- Inside a robot joint, grease from a strain wave gear must stay out of the motor. This part carries the shaft seal between them and holds the front rotor bearing in place.
- Datum: the motor housing's gear-side face, z = 0, motor side positive.
- Housing recess: 46 mm across, floor at z = 2.5, M2 threads at radius 19 from 45° every 90°. An O-ring lies in the floor, inside 30 mm diameter.
- Bearing outer ring: 27 mm outside, face at z = 2.5; to be held only outside 25 mm diameter, against 120 N.
- Seal: 19 × 27 × 4 mm. Its track on the shaft runs from z = −6.5 to −0.3; beyond that the shaft is 20 mm.
- A snap ring turns with the shaft at up to 3,030 rpm: 22.7 mm across, z 1.3 to 2.5.
- Gear side: a flexing diaphragm at z = −2.1 outside 34 mm diameter; the wave generator ends at z = −6.5.
- 1,500 a year.

Seal and bearing share one axis, so the pilot and seal bore are turned in one chucking. The load is only 30 N a screw, and 6061-T6 is ample. It stays bare, since it lives in grease.

- The disc is 45.97 mm across and 2.5 mm thick, so its front face is level with z = 0.
- The seal cannot fit within that thickness, so a nose, 31 mm across, reaches forward to z = −5.5. It clears the 34 mm gear cup by 1.5 mm all round and the wave generator by 1 mm.
- Behind the seal the bore is 21 mm, which clears the 20 mm shaft.
- A pocket, 25 mm across and 1.7 mm deep, gives the snap ring 0.5 mm of axial room. The face outside it holds the bearing's outer ring.
- The screws are countersunk. An M2 cap head is 2 mm high and would stop 0.1 mm short of the flexing diaphragm.

CAD program (CadQuery, mm):

```python
"""Bearing plate."""

import math
import cadquery as cq

RING_Z, RING_H, FLEX_T = 4, 14, 2.5
FLEX_Z = RING_Z + RING_H
HOUSING_Z = FLEX_Z + FLEX_T
EDGE, LEAD_IN, BREAK = 0.3, 0.4, 0.15
PILOT_PLAY = 0.03
CLEARANCE = {2: 2.4, 2.5: 2.9, 3: 3.4}
COUNTERSINK = {2: 4.6}
PLATE_SCREWS = (19, 4, 45)
ROTOR_BEARING = (20, 27, 4)
INPUT_SEAL = (19, 27, 4)
FRONT_BEARING_Z = 23
SEAL_Z = 15
SNAP_T = 1.2
PLATE_D, PLATE_T = 46, FRONT_BEARING_Z - HOUSING_Z
SHOULDER_D = 25


def spots(*circles):
    """The centres of hole circles."""
    return [(radius * math.cos(a), radius * math.sin(a)) for radius, count, first in circles for a in (math.radians(first + 360 * k / count) for k in range(count))]


def chamfered(corners):
    """A closed half section of (diameter, z) or (diameter, z, chamfer), with its chamfers cut."""
    points = []
    for before, (d, z, *size), after in zip(corners[-1:] + corners, corners, corners[1:] + corners[:1]):
        for other in (before, after) if size else ():
            share = size[0] / math.hypot((other[0] - d) / 2, other[1] - z)
            points.append((d + (other[0] - d) * share, z + (other[1] - z) * share))
        if not size:
            points.append((d, z))
    return points


NOSE_D, NOSE_Z, PLATE_BORE = INPUT_SEAL[1] + 4, SEAL_Z - HOUSING_Z, ROTOR_BEARING[0] + 1
PLATE = [(INPUT_SEAL[1], NOSE_Z, LEAD_IN), (NOSE_D, NOSE_Z, LEAD_IN), (NOSE_D, 0), (PLATE_D - PILOT_PLAY, 0, EDGE), (PLATE_D - PILOT_PLAY, PLATE_T, EDGE), (SHOULDER_D, PLATE_T),
         (SHOULDER_D, PLATE_T - SNAP_T - 0.5), (PLATE_BORE, PLATE_T - SNAP_T - 0.5, BREAK), (PLATE_BORE, NOSE_Z + INPUT_SEAL[2], BREAK), (INPUT_SEAL[1], NOSE_Z + INPUT_SEAL[2])]

plate = (
    cq.Workplane("XZ")
    .polyline([(d / 2, z) for d, z in chamfered(PLATE)])
    .close()
    .revolve(360, (0, 0, 0), (0, 1, 0))
    # the screws enter from below
    .copyWorkplane(cq.Workplane("YX"))
    .pushPoints(spots(PLATE_SCREWS))
    .cskHole(CLEARANCE[2], COUNTERSINK[2], 90, PLATE_T)
)

result = plate
```
